- Holds an emergency stop button on a robot's rear deck so that it faces up and back at 45°. Three a year.
- Datum: the deck panel's rear edge on the centreline; x forward, z up.
- Button: M16 with a key lug to IEC 60947-5-1, head 27 mm across, body 30 mm deep behind its seat. Its nut is 19 mm across flats and is tightened from behind.
- Deck: M3 screws come up from below at x = 7, y = ±11. The leads go down through an opening from x = 23 to 51, 20 mm wide.
- Room: another button begins at x = 62, and antenna feet begin at y = ±26.
- Pressed by hand with about 15 N, in a hurry.

Sintered PA12 gives the slope, the slanted bore and the keyed hole in one piece without a mould.

The body is 59 mm long, 36 mm wide and 38 mm high, which leaves 3 mm to the next button. The rear face, 30 mm along the slope, just holds the 27 mm head. Its seat is 3 mm thick, with a 16.2 mm hole and a notch that keeps the button from turning.

Behind the seat a 26 mm bore runs down through the floor. It passes a tube spanner for the nut and leads the wires to the deck's opening. It leaves 5 mm at the sides and nearly 2 mm under the front slope, the thinnest wall; a press runs along the bore and meets the deck at x = 38, in the middle of the bore's mouth, so the walls round it carry the load, chiefly the two sides. Over their 300 mm², 15 N is 0.05 MPa.

Two 4 mm holes, 5.5 mm deep, take melted-in M3 inserts, so no screw shows from above. The side edges are rounded to 1.2 mm.

The wedge is sintered from white powder and dyed yellow before its inserts go in: ISO 13850 wants yellow behind the red head, and dark grey, which would match the deck, misses that. Dye adds no thickness, so the holes keep their sizes.

The part in CadQuery (millimetres):

```python
"""Stop wedge, in white PA12 dyed yellow."""

import cadquery as cq

LEFT = (0, 1, 0)
PLATE = 3
INSERT_HOLE, INSERT_DEPTH = 4, 5.5
PANEL_HOLE = 16.2
PANEL_KEY = (1.7, 17.9)
WEDGE_X, WEDGE_W, WEDGE_BACK, WEDGE_RISE, WEDGE_BLEND, WEDGE_SCREW = -199, 36, 17, 21, 1.2, (-192, 11)


def pairs(x, y):
    return [(x, -y), (x, y)]


def keyed_hole(plane, depth):
    """A panel hole with its key notch toward the plane's +x."""
    width, overall = PANEL_KEY
    notch = (
        cq.Workplane(plane)
        .rect(overall - PANEL_HOLE / 2, width, centered=(False, True))
        .extrude(-depth)
    )
    return cq.Workplane(plane).circle(PANEL_HOLE / 2).extrude(-depth).union(notch)


STOP_SEAT = cq.Plane(
    origin=(WEDGE_RISE / 2, 0, WEDGE_BACK + WEDGE_RISE / 2), xDir=LEFT, normal=(-1, 0, 1)
)

top = WEDGE_BACK + WEDGE_RISE
part = (
    cq.Workplane("XZ")
    .polyline([(0, 0), (WEDGE_RISE + top, 0), (WEDGE_RISE, top), (0, WEDGE_BACK)])
    .close()
    .extrude(WEDGE_W / 2, both=True)
    .edges("|Y")
    .edges("not <Z")
    .fillet(1.5)
    .faces("|Y")
    .edges("not <Z")
    .fillet(WEDGE_BLEND)
)

# takes a tube spanner
spanner = cq.Workplane(STOP_SEAT).workplane(offset=-PLATE).circle(26 / 2).extrude(-60)

inserts = (
    cq.Workplane("XY")
    .pushPoints(pairs(WEDGE_SCREW[0] - WEDGE_X, WEDGE_SCREW[1]))
    .circle(INSERT_HOLE / 2)
    .extrude(INSERT_DEPTH)
)

result = part.cut(spanner).cut(keyed_hole(STOP_SEAT, PLATE)).cut(inserts)
```
